The hub joins a jar turntable's spindle to its disc. Datum is the top of the spindle's flange.

That flange is ground to 67.97 mm, is 6 mm thick and has six M5 threads on a 54 mm circle, starting at 0°. A 6 mm backing plate with an 82 mm bore must lie 4 mm above the datum, and the disc lies on that plate. Six M5 screws come down through both, on a 160 mm circle starting at 30°, and reach 8.2 mm below the plate. The bearing housing's top, 62 mm across, is 8 mm below the datum.

A jam puts 20 N m through the joint, and a leaning hand tilts it with 56 N m. The disc's rim, at 250 mm radius, passes a fixed plate that stands only 0.8 mm higher, so it must run true. Aim for half a kilogram. We'll make 300 a year.

Run-out decides this part. An error of 0.01 mm at the spindle flange's edge grows to 0.01 × 250 / 34 = 0.07 mm at the rim. So the hub sits metal to metal on the flange, in a 68 mm recess, 4 mm deep. Recess and underside are turned in one chucking, and the top is then faced with that underside against the jaws.

Six M5 screws at about 4 kN each hold by friction: 6 × 4,000 × 0.15 × 0.027 m = 97 N m, well above the 20 of a jam. A boss, 80 mm across and 5 mm high, takes their heads inside the backing plate's bore, and leaves 4 mm of metal under the heads and 1 mm of air below the disc.

The outer flange is 178 mm across and 8 mm thick, which gives the disc's screws 8 mm of M5 thread. In aluminium 6061-T6 the hub weighs 0.54 kg; steel would be 1.6 kg.

CAD program (OpenSCAD, mm):

```openscad
// Hub. The underside lies on z = 0; the floor of its recess seats on the spindle's flange.

$fn = 96;

INNER_CIRCLE = 160;
INNER_SCREWS = 6;
INNER_START = 30;
EDGE = 0.5;
DRIVER_D = 68;
DRIVER_CIRCLE = 54;
DRIVER_SCREWS = 6;  // M5
HUB_FLANGE_D = 178;
HUB_FLANGE_T = 8;
HUB_D = 80;  // the boss stands in the backing plate's bore
HUB_H = 13;
HUB_BORE = 30;
HUB_RECESS = 4;  // depth of the recess under the boss
HUB_COUNTERBORE_D = 10;  // for ISO 4762 M5
HUB_COUNTERBORE_DEEP = 5;
CLEAR_M5 = 5.5;  // ISO 273

eps = 0.01;

bore = HUB_BORE / 2;
recess = DRIVER_D / 2;
boss = HUB_D / 2;
rim = HUB_FLANGE_D / 2;

module section() {
    polygon(concat(
        [
            [bore, HUB_RECESS + EDGE], [bore + EDGE, HUB_RECESS],
            [recess, HUB_RECESS],
            [recess, EDGE], [recess + EDGE, 0],
            [rim - EDGE, 0], [rim, EDGE],
            [rim, HUB_FLANGE_T - EDGE], [rim - EDGE, HUB_FLANGE_T]
        ],
        // fillet at the foot of the boss
        [for (i = [0 : 12])
            let (a = 270 - i * 90 / 12)
            [boss + EDGE + EDGE * cos(a), HUB_FLANGE_T + EDGE + EDGE * sin(a)]],
        [
            [boss, HUB_H - EDGE], [boss - EDGE, HUB_H],
            [bore, HUB_H]
        ]
    ));
}

module polar_array(radius, count, start = 0) {
    for (k = [0 : count - 1])
        rotate([0, 0, start + k * 360 / count])
            translate([radius, 0, 0])
                children();
}

module counterbore_hole() {
    translate([0, 0, -eps])
        cylinder(d = CLEAR_M5, h = HUB_H + 2 * eps);
    translate([0, 0, HUB_H - HUB_COUNTERBORE_DEEP])
        cylinder(d = HUB_COUNTERBORE_D, h = HUB_COUNTERBORE_DEEP + eps);
}

module hub() {
    difference() {
        rotate_extrude($fn = 360) section();

        polar_array(DRIVER_CIRCLE / 2, DRIVER_SCREWS)
            counterbore_hole();

        polar_array(INNER_CIRCLE / 2, INNER_SCREWS, INNER_START)  // M5
            translate([0, 0, -eps])
                cylinder(d = 5, h = HUB_FLANGE_T + 2 * eps);
    }
}

hub();
```
